The fixed foot of a floor-mounted robot arm; 300 a year. Datum: the vertical turning axis at floor level, x to the rear, mm.
- Floor: M20 bolts at (±290, ±197) and (±197, ±290); 16 mm pins at (244, ±202).
- Slewing gearbox: 396 flange seated at z 192 with 16 M16 on 366; 334 spigot reaching 16 lower; gears down to z 164, in grease.
- A turning cable pipe, 100 outside, ends at z 128. Below it sits a fixed cable guide, 149 across. Grease must stay above.
- A 40 mm stop rod, 36 mm thick beyond y 114, lies along y at x 272, z 194, with 228 free in the middle. Its support at either end must take 110 kN along y.
- Twelve cables leave rearward: six to a 294 × 131 connector plate at x 459, six to the rear circuit board. A tray seated at z 27, with M8 screws at (390, 18) and (390, −98), carries their clamp.
- Two circuit boards, 80 × 100 in front and 70 × 140 behind, stay dry and are serviced from above.
- Covers, screwed on: bent 3 mm lids over the boards; a 2 mm disc, 456 across, under the drum.
- Loads: 1.2 t, 22 kN m tilting at the drives' peak (11 at rest), 10 kN m slewing.

One piece must be foot, gearbox seat, grease room and cable box. That suits a sand casting, and ductile iron tolerates the blow on the stop. The outer walls of foot, boxes and stop lugs have 1.5° of draft.

A drum with walls of about 18 mm carries the gearbox down to a 30 mm foot. Tilting puts up to about 16 kN on an anchor: 4 × 22 kN m / (8 × 0.70 m).

A 16 mm floor at z 134 to 150 parts grease from cables. It is bored for a 125 mm lip seal round the pipe, and the cable guide screws to its underside.

Each stop lug is a pillar, 120 mm long, that rises through the side wall of the cable duct; about 44 mm of its width runs down beside the duct. The blow so reaches the foot and does not rest on the duct's roof alone. The roots are rounded to 7 mm.

Open-topped boxes front and rear hold the boards on cast posts. Their rims have 5.5 mm rebates for foam tape, and ducts join both boxes to the drum.

The part in build123d (millimetres):

```python
"""Base."""

import math
from dataclasses import dataclass
from functools import cache
from build123d import *

PITCH = {3: 0.5, 4: 0.7, 5: 0.8, 6: 1, 8: 1.25, 10: 1.5, 12: 1.75, 16: 2, 20: 2.5, 24: 3}  # ISO 261
CLEARANCE = {3: 3.4, 4: 4.5, 5: 5.5, 6: 6.6, 8: 9, 10: 11, 12: 13.5, 16: 17.5, 20: 22}  # ISO 273
COUNTERBORE = {5: 10, 6: 11, 8: 15, 10: 18, 12: 20, 16: 26}  # DIN 974
PLUGS = {10: (1, 8), 12: (1.5, 10), 16: (1.5, 10), 20: (1.5, 10)}  # DIN 906: pitch, length
CENTRE = ((0, 0),)
LEAD_IN = 0.5
EDGE_BREAK = 0.5  # on cut edges that a hand can meet
SLIP = 0.04  # off the shaft of a sliding or running fit
SEAT = 0.01  # on the seat of a ball bearing, k5


def sign(side):
    return 1 if side[0] == "+" else -1


def polar(radius, angle, centre=(0, 0)):
    return centre[0] + radius * math.cos(math.radians(angle)), centre[1] + radius * math.sin(math.radians(angle))


def circle(d, count, first=0, centre=(0, 0)):
    return tuple(polar(d / 2, first + 360 * k / count, centre) for k in range(count))


def grid(us, vs):
    return tuple((u, v) for u in us for v in vs)


def board_holes(size, centre=(0, 0)):
    return grid(*((middle - across / 2 + 6, middle + across / 2 - 6) for middle, across in zip(centre, size)))


def oblong(u0, u1, v0, v1, r=0):
    return (u0, v0, r), (u1, v0, r), (u1, v1, r), (u0, v1, r)


def inset(box, by, r=6):
    return oblong(box[0] + by, box[1] - by, box[2] + by, box[3] - by, r)


def steps(start, *lands):
    """A stepped profile as (diameter, z) corners; each land is (diameter, the z where it ends)."""
    starts = [start, *(end for _, end in lands)]
    return tuple(corner for (d, end), begin in zip(lands, starts) for corner in ((d, begin), (d, end)))


@dataclass(frozen=True)
class Cut:
    """Machined features, entered from one side at a level: "drill", "tap", "ream", "bore" (with a boring head), "flat" (a counterbore),
    "sink" (a hole countersunk to `inner`), "seat" (a cored bore, its floor open inside `inner`), "face" (a ring, or an outline)
    or "mouth" (the edge of a bore, broken on the mill). A `broken` hole has its edge broken in the jig."""
    kind: str
    side: str
    level: float
    d: float = 0
    depth: float = 0
    points: tuple = CENTRE
    inner: float = 0
    outline: tuple = ()
    sharp: bool = False
    fine: bool = False
    broken: bool = False

    @property
    def pitch(self):
        return PLUGS[self.d][0] if self.fine else PITCH[self.d]

    @property
    def lead(self):
        return LEAD_IN * (self.d > 30 and self.depth > 2 and self.kind != "bore" and not self.sharp)

    def at(self, depth):
        return self.level - sign(self.side) * depth

    @property
    def drill(self):
        """Diameter and depth of the drilled hole."""
        return (self.d - self.pitch, self.depth + 2 * self.pitch) if self.kind == "tap" else (self.d, self.depth)


def port(side, level, d, depth, *points):
    """Tapped holes for taper plugs."""
    return Cut("tap", side, level, d, depth, points, fine=True)


@dataclass(frozen=True)
class Screws:
    """Cap screws whose heads bear at a level, `sunk` below the face; `grip` is what they clamp."""
    size: int
    length: int
    side: str
    level: float
    grip: float
    points: tuple
    sunk: float = 0
    counterbore: float = 0

    def through(self, depth=None):
        hole = Cut("drill", self.side, self.level, CLEARANCE[self.size], (depth or self.grip) + 0.5, self.points)
        bore = Cut("flat", self.side, hole.at(-self.sunk), self.counterbore or COUNTERBORE[self.size], self.sunk, self.points) if self.sunk else None
        return (bore, hole) if bore else (hole,)

    def tapped(self):
        depth = math.ceil(self.length - self.grip + 1.5 * PITCH[self.size])
        return Cut("tap", self.side, self.level - sign(self.side) * self.grip, self.size, depth, self.points)


@dataclass(frozen=True)
class Turned:
    """A turned piece along z: its outside and its bore, as (diameter, z) corners with z rising."""
    outside: tuple
    inside: tuple = ()

    def corners(self):
        """The half section as (r, z), with a lead-in chamfer on each square outer edge."""
        bore = self.inside or ((0, self.outside[0][1]), (0, self.outside[-1][1]))
        loop = [Vector(d / 2, z) for d, z in (*self.outside, *bore[::-1])]
        out = []
        for a, b, c in zip([loop[-1], *loop], loop, [*loop[1:], loop[0]]):
            come, go = (b - a).normalized(), (c - b).normalized()
            edge = come.cross(go).Z > 0.99 and b.X > 0 and min((b - a).length, (c - b).length) > 2.2 * LEAD_IN
            out += [b - come * LEAD_IN, b + go * LEAD_IN] if edge else [b]
        return [(p.X, p.Y) for p in out]


@dataclass(frozen=True)
class Reducer:
    """A bought cycloidal reducer; z runs from its output face into it."""
    ratio: float
    rated: int
    length: float
    output: tuple  # diameter and thickness of the output plate
    bearing: tuple  # bore, outside and width of the two main bearings
    body: tuple  # pilot diameter of the case, and where the case begins
    flange: tuple  # diameter, from, to
    hollow: float
    cranks: tuple  # their circle, their diameter, the first one's angle
    input: Turned
    seal_at: float  # the O-ring on the pilot
    nested: bool = False  # the cranks' gears lie in pockets under the front main bearing, not behind the case

    @property
    def gear_width(self):
        return round(self.length / 12)

    @property
    def back(self):
        return self.length if self.nested else self.length - self.gear_width - 2

    @property
    def gears(self):
        """The diameter of the cranks' gears, and where they lie."""
        end = self.room[0] - 0.5 if self.nested else self.length
        return self.cranks[0] - next(d for d, z in self.input.outside if z >= self.length) - 0.6, end - self.gear_width, end

    @property
    def bearings_at(self):
        return self.output[1], self.back - 3 - self.bearing[2]

    @property
    def room(self):
        """Where the two discs lie."""
        return self.output[1] + self.bearing[2], self.bearings_at[1]


J1_REDUCER = Reducer(49, 4000, 116, (306, 34), (296, 320, 16), (334, 18), (396, 18, 88), 132, (208, 30, 50),
                     Turned(steps(-62, (120 + SEAT, -46), (126 - SLIP, -16), (180, -2), (128, 0), (120 + SEAT, 16), (118, 116)), steps(-62, (104, 116))), 96)
DRAFT = 1.5
FOOT_D, FOOT_WIDTH, FOOT_T = 784, 686, 30
BASE_TOP, BOX_TOP, WELL_FLOOR = 192, 166, 150
DRUM = ((0, 0), (230, 0), (223, 186, 22), (201, 187), (199, BASE_TOP), (0, BASE_TOP))
DRUM_ROOT = ((0, 10), (248, 10), (248, FOOT_T - 1), (229, FOOT_T + 2, 16), (226, FOOT_T + 24), (0, FOOT_T + 24))
DRUM_CEILING = 134
DRUM_ROOM = ((0, -10), (212, -10), (206, DRUM_CEILING, 24), (0, DRUM_CEILING))
GREASE_WELL = ((0, WELL_FLOOR), (160, WELL_FLOOR, 8), (162, BASE_TOP + 10), (0, BASE_TOP + 10))
FRONT_BOX = (-410, -120, -97, 167)  # x from, to; y from, to
FRONT_BAY = (-411, -256, -79, 149)
REAR_DUCT = (120, 360, -160, 160)
REAR_BOX = (340, 458, -290, 290)
REAR_BAY, REAR_WALL, PLATE_SEAT = (358, 448, -272, 272), 443, 459
CONNECTOR_PLATE, PLATE_REBATE = (-141, 153, 10, 141), (-127, 139, 24, 127)  # y from, to; z from, to
BAY_FLOOR, BAY_SILL, BAY_LEDGE, LEDGE_T = 24, 32, 9, 6
TAPE_ROOM = 5.5
CABLE_DUCT, LEAD_DUCT = (-130, 130, 16, 120), (-10, 80, 40, 110)  # y from, to; z from, to
TRUNK_AT = (-40, 69)
TRAY_X, TRAY_Y, TRAY_SEAT, TRAY_T = (245, 405), (TRUNK_AT[0] - 72, TRUNK_AT[0] + 72), 27, 8  # the tray carries the cables' clamp, and draws out to the rear with them
LID_T = 3
STOP_ROD_AT, STOP_ROD_D, STOP_ROD_END, STOP_LUGS, STOP_LUG_TOP = (272, 194), 40, 36, (114, 168), 227
STOP_PILLAR, STOP_ROOT = (206, 326, 110, 175), 7  # each lug rises from the foot through the duct's wall, and is blended into its roof
BOX_SEAM = (400, 406, 2)  # x from, to; depth
J1_GAUGE_AT, J1_GAUGE_D = (100, 292), 12  # to zero the turning axis, a pin passes through a lug of the arm above into the foot
FLOOR_PINS = grid((244,), (-202, 202))
BATTERY_BOARD, BATTERY_BOARD_AT, ENCODER_BOARD, ENCODER_BOARD_AT = (80, 100), (-350, 35), (70, 140), (403, 190)
BOARD_T, BOARD_POST = 1.6, 44
ANCHORS = Screws(20, FOOT_T + 3, "+z", FOOT_T + 3, FOOT_T + 3, grid((-290, 290), (-197, 197)) + grid((-197, 197), (-290, 290)))  # drawn only down to the floor; the real bolts screw on into its plate
J1_CASE_SCREWS = Screws(16, 80, "+z", 242, 50, circle(366, 16, 5), sunk=20)
FRONT_LID_SCREWS = Screws(6, 12, "+z", BOX_TOP + LID_T, LID_T, grid((-394, -248), (-86, 156)))
REAR_LID_SCREWS = Screws(6, 12, "+z", BOX_TOP + LID_T, LID_T, grid((352, 440), (-279, 279)) + grid((352,), (-110, 110)))
PLATE_SCREWS = Screws(6, 12, "+x", PLATE_SEAT + LID_T, LID_T, grid((-124, 6, 136), (17, 134)))
BOARD_SCREWS = Screws(3, 8, "+z", BOARD_POST + BOARD_T, BOARD_T, board_holes(BATTERY_BOARD, BATTERY_BOARD_AT) + board_holes(ENCODER_BOARD, ENCODER_BOARD_AT))
EARTH_SCREW = Screws(6, 12, "+z", BOARD_POST + 1.8, 1.8, ((415, -215), (382, -165)))  # for the earth wire and the screens' strap; these posts and the encoder board's are left bare of paint
CLAMP_SPAN = 116
TRAY_SCREWS = Screws(8, 20, "+z", TRAY_SEAT + TRAY_T, TRAY_T, circle(CLAMP_SPAN, 2, 90, (390, TRUNK_AT[0])))
CLIP_T = 1.5
GUIDE_HEIGHT = 30
GUIDE_SCREWS = Screws(5, 30, "-z", DRUM_CEILING - 23, 23, circle(134, 4, 45), sunk=GUIDE_HEIGHT - 23)
LEAD_CLIP_SCREWS = Screws(5, 10, "-z", DRUM_CEILING - CLIP_T, CLIP_T, grid((-90, 90), (130,)))
BASE_COVER_D, BASE_COVER_T, BASE_COVER_SEAT = 458, 2, 9
BASE_COVER_SCREWS = Screws(5, 10, "-z", BASE_COVER_SEAT - BASE_COVER_T, BASE_COVER_T, circle(442, 8)[1:])
BASE_SOLE = Cut("face", "-z", 0)
BASE_CUTS = (
    Cut("seat", "-z", 0, BASE_COVER_D + 2, BASE_COVER_SEAT, inner=424),
    Cut("face", "+z", BASE_TOP, 398, inner=322),
    Cut("seat", "+z", BASE_TOP, J1_REDUCER.body[0], 18, inner=320),
    Cut("seat", "+z", WELL_FLOOR, 125, 12, inner=104),  # lip seal 100 x 125 x 12
    *(s.tapped() for s in (J1_CASE_SCREWS, BASE_COVER_SCREWS)))
BASE_DRAIN = port("+y", 224, 12, 68, (19, 162))
BASE_FILLER = port("-y", -224, 12, 68, (-7, 164))
FOOT_HOLES_LEVEL = 17
FOOT_HOLES_FACE, STOP_ROD_FACE = (y - z * math.tan(math.radians(DRAFT)) for y, z in ((FOOT_WIDTH / 2, FOOT_HOLES_LEVEL), (STOP_PILLAR[3], STOP_ROD_AT[1] - STOP_ROD_D / 2)))
BASE_JIG_HOLES = (
    BASE_DRAIN, BASE_FILLER,
    Cut("drill", "+z", FOOT_T, CLEARANCE[20], FOOT_T + 6, ANCHORS.points),
    Cut("ream", "+z", FOOT_T, 16, FOOT_T + 6, FLOOR_PINS, broken=True),  # for locating pins in the floor plate
    Cut("ream", "+z", FOOT_T, J1_GAUGE_D, FOOT_T + 6, (J1_GAUGE_AT,), broken=True),
    *(s.tapped() for s in (FRONT_LID_SCREWS, REAR_LID_SCREWS, PLATE_SCREWS, BOARD_SCREWS, EARTH_SCREW, LEAD_CLIP_SCREWS, GUIDE_SCREWS, TRAY_SCREWS)),
    *(Cut("sink", side, sign(side) * STOP_ROD_FACE, 30, 8, (STOP_ROD_AT,), inner=d + 3) for side, d in (("-y", STOP_ROD_D), ("+y", STOP_ROD_END))),  # the rod's bore is countersunk at both ends
    *(Cut("ream", "-y", -STOP_PILLAR[3], d, STOP_PILLAR[3] + end + 3, (STOP_ROD_AT,)) for d, end in ((STOP_ROD_END, STOP_PILLAR[3]), (STOP_ROD_D, -STOP_LUGS[0]))),
    *(Cut("tap", side, sign(side) * FOOT_HOLES_FACE, 8, 14, grid((-60, -20, 20, 60), (FOOT_HOLES_LEVEL,)), broken=True) for side in ("-y", "+y")))


def spot(axis, at, level):
    u, v = at[:2]
    return Vector({"x": (level, u, v), "y": (u, level, v), "z": (u, v, level)}[axis[-1]])


def way(side):
    return spot(side, (0, 0), sign(side))


def frame(side, level=0, at=(0, 0), turn=0):
    """A plane whose z points to that side, and whose x lies at an angle across the axis."""
    return Plane(spot(side, at, level), spot(side, polar(1, turn), 0), way(side))


def outline(corners):
    with BuildSketch() as sketch:
        with BuildLine():
            Polyline([c[:2] for c in corners], close=True)
        make_face()
        for u, v, radius in (c for c in corners if len(c) > 2 and c[2]):
            fillet(sketch.vertices().sort_by_distance((u, v, 0))[0], radius)
    return sketch.sketch.face()


def slab(axis, corners, start, end, edge=0, taper=0, mode=Mode.ADD):
    """An outline extruded along an axis, with rounded edges or with draft."""
    plane = {"x": Plane.YZ.offset(start), "y": Plane.XZ.offset(-start), "z": Plane.XY.offset(start)}[axis]
    with BuildPart(mode=Mode.PRIVATE) as block:
        extrude(plane * outline(corners), abs(end - start), dir=spot(axis, (0, 0), math.copysign(1, end - start)), taper=taper)
        if edge:
            ends = block.faces().sort_by(Axis((0, 0, 0), way("+" + axis)))
            fillet(ends[0].edges() + ends[-1].edges(), edge)
    if mode != Mode.PRIVATE:
        add(block.part, mode=mode)
    return block.part


def spun(axis, corners, at=(0, 0), mode=Mode.ADD):
    """A half section of (radius, level) corners, revolved about an axis."""
    with BuildPart(mode=Mode.PRIVATE) as ring:
        revolve(Plane.XZ * outline(corners), Axis.Z)
    solid = frame("+" + axis, 0, at).location * ring.part
    if mode != Mode.PRIVATE:
        add(solid, mode=mode)
    return solid


def disc(axis, d, start, end, points=CENTRE, mode=Mode.ADD):
    with Locations(*(frame("+" + axis, (start + end) / 2, at) for at in points)):
        Cylinder(d / 2, abs(end - start), mode=mode)


def blend(part, radius):
    """A fillet along the seam that the last feature made."""
    fillet(part.edges(Select.NEW), radius)


def faced(casting, cuts):
    """The faces of a casting that these cuts level."""
    return [face for side, level in sorted({(c.side, c.level) for c in cuts if c.kind == "face"}) for face in casting.faces().filter_by(GeomType.PLANE)
            if face.normal_at().dot(way(side)) > 0.9999 and abs(face.center().dot(way(side)) - sign(side) * level) < 0.01]


def break_edges(casting, *cuts):
    chamfer([edge for face in faced(casting, cuts) for edge in face.outer_wire().edges()], EDGE_BREAK)


def machine(*cuts):
    tools = []
    for cut in (c for c in cuts if c.kind != "face"):
        r, (drill, deep) = cut.d / 2, cut.drill
        if cut.kind in ("bore", "flat", "seat"):
            section = [(0, 0), *([(r + cut.lead, 0)] if cut.lead else []), (r, -cut.lead), (r, -cut.depth), (0, -cut.depth)]
        elif cut.kind == "mouth":
            section = [(0, 5), (r + EDGE_BREAK + 5, 5), (r, -EDGE_BREAK), (0, -EDGE_BREAK)]
        elif cut.kind == "sink":
            section = [(0, 0), (cut.inner / 2, 0), (r, r - cut.inner / 2), (r, -cut.depth), (0, -cut.depth)]
        else:
            core = [(drill / 2, -cut.depth), (drill / 2, -deep)] if cut.kind == "tap" else []
            mouth = [(0, 1), (r + EDGE_BREAK + 1, 1), (r, -EDGE_BREAK)] if cut.broken else [(0, 0), (r, 0)]
            section = [*mouth, (r, -cut.depth), *core, (0, -deep - drill / 2 * math.tan(math.radians(31)))]
        tool = spun("z", section, mode=Mode.PRIVATE)
        tools += [place(cut.side, cut.level, at) * tool for at in cut.points]
    if tools:
        add(tools, mode=Mode.SUBTRACT)


def place(side, level=0, at=(0, 0), turn=0):
    return frame(side, level, at, turn).location


def foot():
    with BuildPart() as plate:
        with BuildSketch():
            Circle(FOOT_D / 2)
            Rectangle(FOOT_D, FOOT_WIDTH, mode=Mode.INTERSECT)
        extrude(amount=FOOT_T, taper=DRAFT)
        fillet(plate.edges().group_by(Axis.Z)[-1], 4)
        spun("z", DRUM_ROOT)
    return plate.part


def bay_plan(margin, beyond):
    """The front bay from above: three sides set in, and the open end carried `beyond` its lid."""
    return inset((FRONT_BAY[0] - beyond - margin, *FRONT_BAY[1:]), margin)


def bay_rim(margin, under, over):
    """A layer along the two legs of the front lid, from `under` their inner faces to `over` them."""
    mouth, back, near, far = FRONT_BAY
    start, low, inner, outer = back - margin, BAY_SILL + margin, mouth + under, mouth - over
    section = ((start, BOX_TOP - under), (inner, BOX_TOP - under), (inner, low), (outer, low), (outer, BOX_TOP + over, 3 + over), (start, BOX_TOP + over))
    return slab("y", section, near + margin, far - margin, mode=Mode.PRIVATE)


@cache
def base_casting():
    with BuildPart() as base:
        spun("z", DRUM)
        for box, top in ((FRONT_BOX, BOX_TOP), (REAR_DUCT, BOX_TOP - 4)):
            slab("z", oblong(*box, 8), 0, top, taper=DRAFT)
            fillet(base.edges(Select.NEW).filter_by_position(Axis.Z, 1, top - 6), 14)
        for s in (-1, 1):
            slab("z", oblong(*STOP_PILLAR[:2], *sorted(s * y for y in STOP_PILLAR[2:]), 12), 0, STOP_LUG_TOP, taper=DRAFT)
            fillet(base.edges(Select.NEW).filter_by_position(Axis.Z, 1, STOP_LUG_TOP - 1), STOP_ROOT)
        slab("z", oblong(*REAR_BOX, 8), 0, BOX_TOP, taper=DRAFT)
        slab("x", oblong(*CONNECTOR_PLATE, 6), REAR_WALL, PLATE_SEAT)
        add(foot())
        for s in (-1, 1):
            floor, lean = REAR_BOX[3] - BOX_SEAM[2], BOX_TOP * math.tan(math.radians(DRAFT))
            slab("x", ((s * floor, 0), (s * (floor + 9), 0), (s * (floor + 9), BOX_TOP), (s * (floor - lean), BOX_TOP)), *BOX_SEAM[:2], mode=Mode.SUBTRACT)
        spun("z", DRUM_ROOM, mode=Mode.SUBTRACT)
        spun("z", GREASE_WELL, mode=Mode.SUBTRACT)
        disc("z", 108, 120, WELL_FLOOR + 5, mode=Mode.SUBTRACT)
        for room, mouth in ((bay_plan(0, -TAPE_ROOM - LEDGE_T), bay_plan(BAY_LEDGE, 10)), (oblong(REAR_BAY[0], REAR_WALL, *REAR_BAY[2:], 6), inset(REAR_BAY, BAY_LEDGE))):
            slab("z", room, BAY_FLOOR, BOX_TOP - TAPE_ROOM - LEDGE_T, mode=Mode.SUBTRACT)
            slab("z", mouth, BAY_SILL + BAY_LEDGE, BOX_TOP + 10, mode=Mode.SUBTRACT)
        add(bay_rim(0, TAPE_ROOM, 5), mode=Mode.SUBTRACT)
        slab("z", inset(REAR_BAY, 0), BOX_TOP - TAPE_ROOM, BOX_TOP + 10, mode=Mode.SUBTRACT)
        slab("x", inset(PLATE_REBATE, 0), PLATE_SEAT - TAPE_ROOM, PLATE_SEAT + 10, mode=Mode.SUBTRACT)
        slab("x", inset(PLATE_REBATE, BAY_LEDGE), REAR_WALL - 2, PLATE_SEAT, mode=Mode.SUBTRACT)
        slab("x", oblong(*CABLE_DUCT, 16), 100, REAR_BAY[0] + 2, mode=Mode.SUBTRACT)
        slab("x", oblong(*LEAD_DUCT, 16), FRONT_BAY[1] - 2, -150, mode=Mode.SUBTRACT)
        slab("z", oblong(*TRAY_X, *TRAY_Y, 8), 10, TRAY_SEAT)
        disc("z", 20, 20, BOARD_POST, EARTH_SCREW.points)
        disc("z", 12, 20, BOARD_POST, BOARD_SCREWS.points)
        blend(base, 3)
    return base.part


with BuildPart() as base:
    add(base_casting())
    break_edges(base, BASE_SOLE, *BASE_CUTS)
    machine(*BASE_CUTS, *BASE_JIG_HOLES)

result = base.part
```
